The operator must see an analyzer's needle at work and reach it by lifting a hood through 105°. Measure from the middle of its hinge axis. The front panel it closes against lies 7 behind the axis, and its opening spans 46 to the left and 45 to the right, and begins 23 below. A steel yoke on the hinge carries the hood by four M3 screws, 28 either side of the middle, 36 and 60 below the axis; its front face is 39 ahead. The hinge parts are 82 wide. The needle unit reaches 15 ahead of the axis. Underneath, a fixed cover 82 wide rises to 248 below the axis, with its face 49 ahead, and the hood must swing clear of it. Friction in the hinge holds 0.6 N m. 400 a year.

Weight first, because friction alone holds the hood up. A 2.5 mm polycarbonate shell of this size weighs about 0.18 kg with its centre some 130 mm from the axis: 0.18 × 9.81 × 0.13 ≈ 0.23 N m. That leaves more than half of the hinge's 0.6 for the yoke and wear.

Smoked polycarbonate shows the needle and survives knocks. The cheeks, which run into the curved front, and the bosses call for a moulding. It is 104 mm wide, so its cheeks cover the opening on both sides.

Four bosses 8 mm in diameter run back to the yoke and take brass inserts, so the plastic carries no pivot. At the top the shell is cut away over 83 mm for the hinge. At the bottom its chin is open over 94 mm, which lets it swing over the fixed cover. The walls have 0.7° of draft; the cheeks' foot leans by 3°, where the mould shuts.

The model, in build123d:

```python
"""Hood. The middle of its hinge axis lies at x = 4, y = 73, z = 528; y runs rearward and z up."""

import math
from functools import cache
from build123d import *

HALF = 272
TOP = 535
PAD_Y = 80
HOOD_X, HOOD_HALF, HOOD_T, HOOD_R = 4, 52, 2.5, 4
HOOD_KNEE_R, HOOD_FOOT_R = 10, 5
HOOD_FRONT, HOOD_BACK, HOOD_KNEE, HOOD_LIP, HOOD_FOOT = 9, PAD_Y - 0.1, 302, 29, (62, 256)
HOOD_CROWN = ((HOOD_FRONT, 410), (22, 488), (50, 524))  # where its front starts to curve, and two points of the crown
HOOD_PIVOT, HOOD_HINGE, HOOD_CHIN = (73, 528), 82, 47  # y, z; the hinge's length; half width of the gap in the chin
YOKE_WEB = (34, 462, 498)
HOOD_BOSS_D, HOOD_BOSSES, HOOD_NUT = 8, [(HOOD_X + x, z) for x in (-28, 28) for z in (468, 492)], (4, 4)  # a brass insert in each: diameter, length
MOULD_DRAFT, SHUT_DRAFT = 0.7, 3  # of moulded walls; of the edges along which a mould's halves shut on each other
UP = (0, 0, 1)
FRONT = (0, -1, 0)
CUT, KEEP = Mode.SUBTRACT, Mode.INTERSECT
FOOTED = (Align.CENTER, Align.CENTER, Align.MIN)


def tan(degrees):
    return math.tan(math.radians(degrees))


@cache
def outline(*corners):
    """A face through corners (u, v) or (u, v, radius)."""
    with BuildSketch() as sketch:
        Polygon(*[c[:2] for c in counter_clockwise(corners)], align=None)
        for c in corners:
            if len(c) == 3 and c[2] > 0:
                fillet(sketch.vertices().sort_by_distance((c[0], c[1], 0))[0], c[2])
    return sketch.sketch


def counter_clockwise(corners):
    area = sum(a[0] * b[1] - b[0] * a[1] for a, b in zip(corners, corners[1:] + corners[:1]))
    return corners if area > 0 else corners[::-1]


def along_x(face, x0, x1, mode=Mode.ADD):
    """Extrudes a (y, z) outline."""
    extrude(Plane.YZ.offset(x0) * face, amount=x1 - x0, dir=(1, 0, 0), mode=mode)


def along_z(face, z0, z1, mode=Mode.ADD):
    """Extrudes an (x, y) outline."""
    extrude(Plane.XY.offset(z0) * face, amount=z1 - z0, dir=(0, 0, 1), mode=mode)


@cache
def hood_form(t, back):
    """The hood's outside as a solid that runs on to y = back, or with t the room inside that wall."""
    lean = tan(MOULD_DRAFT)
    (y0, z0), mid, shoulder = HOOD_CROWN
    crown = (HOOD_PIVOT[0], TOP - 0.5)
    fall, rise, far = (HOOD_FOOT[1] - HOOD_KNEE) / (HOOD_FOOT[0] - y0), 0.2, back + 30
    flank = Edge.make_three_point_arc((y0, z0), (y0 + 3.2, (z0 + mid[1]) / 2), mid)
    dome = Edge.make_spline([Vector(p) for p in (mid, shoulder, crown)], [flank % 1, Vector(1, rise)])
    within = lambda curve, u: curve @ u + (curve % u).cross(Vector(UP)).normalized() * t
    top, knee = within(dome, 1), HOOD_KNEE + t * (math.hypot(1, fall) + fall)
    with BuildPart() as form:
        with BuildSketch(Plane.YZ.offset(-HALF)) as side:
            with BuildLine():
                ThreePointArc((y0 + t, z0), within(flank, 0.5), within(flank, 1))
                Spline(*[within(dome, k / 6) for k in range(7)], tangents=(dome % 0, dome % 1))
                Polyline(top, (far, top.Y + rise * (far - top.X)), (far, knee + fall * (far - y0 - t)), (y0 + t, knee), (y0 + t, z0))
            make_face()
            fillet(side.vertices().sort_by_distance((y0 + t, knee, 0))[0], HOOD_KNEE_R - t)
        extrude(amount=2 * HALF, dir=(1, 0, 0))
        wide = lambda y: HOOD_HALF - t - (PAD_Y - y) * lean
        along_z(outline((HOOD_X - wide(0), 0), (HOOD_X + wide(0), 0), (HOOD_X + wide(back), back), (HOOD_X - wide(back), back)), 0, 2 * TOP, KEEP)
        fillet([e for e in form.edges() if abs((e @ 0.5).X - HOOD_X) > HOOD_HALF / 2 and (e @ 0.5).Y < back - 0.1], HOOD_R - t)
    return form.part


def widening(half, y0, y1, x=0, r=0):
    """A plan outline that opens rearward by the mould's draft."""
    wide = half + (y1 - y0) * tan(MOULD_DRAFT)
    return outline((x - half, y0, r), (x + half, y0, r), (x + wide, y1), (x - wide, y1))


def hood_bosses():
    """They are cored down to the wall, and end on the yoke's web"""
    length, lean = YOKE_WEB[0] - HOOD_FRONT, tan(MOULD_DRAFT)
    with BuildPart() as bosses_:
        with Locations(*[Plane((x, YOKE_WEB[0], z), z_dir=FRONT) for x, z in HOOD_BOSSES]):
            Cone(HOOD_BOSS_D / 2, HOOD_BOSS_D / 2 + length * lean, length, align=FOOTED)
            Cone(HOOD_NUT[0] / 2, HOOD_NUT[0] / 2 - length * tan(0.55), length, align=FOOTED, mode=CUT)
    return bosses_.part


def behind_hood():
    """What lies behind and under the cheeks' rim, from the side. Their foot and their shoulder lean, for the mould shuts along them"""
    (py, pz), back, toe, foot, far = HOOD_PIVOT, HOOD_BACK, HOOD_FOOT[0] - 6, HOOD_FOOT[1], PAD_Y + 10
    r, lean = back - py, tan(SHUT_DRAFT)
    return outline((py, TOP + 40), (py, pz + r), (back, pz + r - r * lean, r), (back, foot + (back - toe) * lean, HOOD_FOOT_R), (toe, foot), (toe, 200), (far, 200), (far, TOP + 40))


def hood_hollow():
    """All that the mould's core takes out of the hood's form."""
    (py, pz), far = HOOD_PIVOT, PAD_Y + 9
    with BuildPart() as hollow:
        add(hood_form(HOOD_T, far))
        add(hood_bosses(), mode=CUT)
        along_x(behind_hood(), -HALF, HALF)
        along_z(widening(HOOD_HINGE / 2 + 0.5, py - 12, far, HOOD_X, 1), pz - 6, TOP + 9)  # room for the hinge
        along_z(widening(HOOD_CHIN, HOOD_LIP, far, HOOD_X, 1), 200, HOOD_KNEE)  # the chin stops short, to swing over the fixed cover
    return hollow.part


with BuildPart() as hood:
    add(hood_form(0, PAD_Y + 5))
    add(hood_hollow(), mode=CUT)

result = hood.part
```
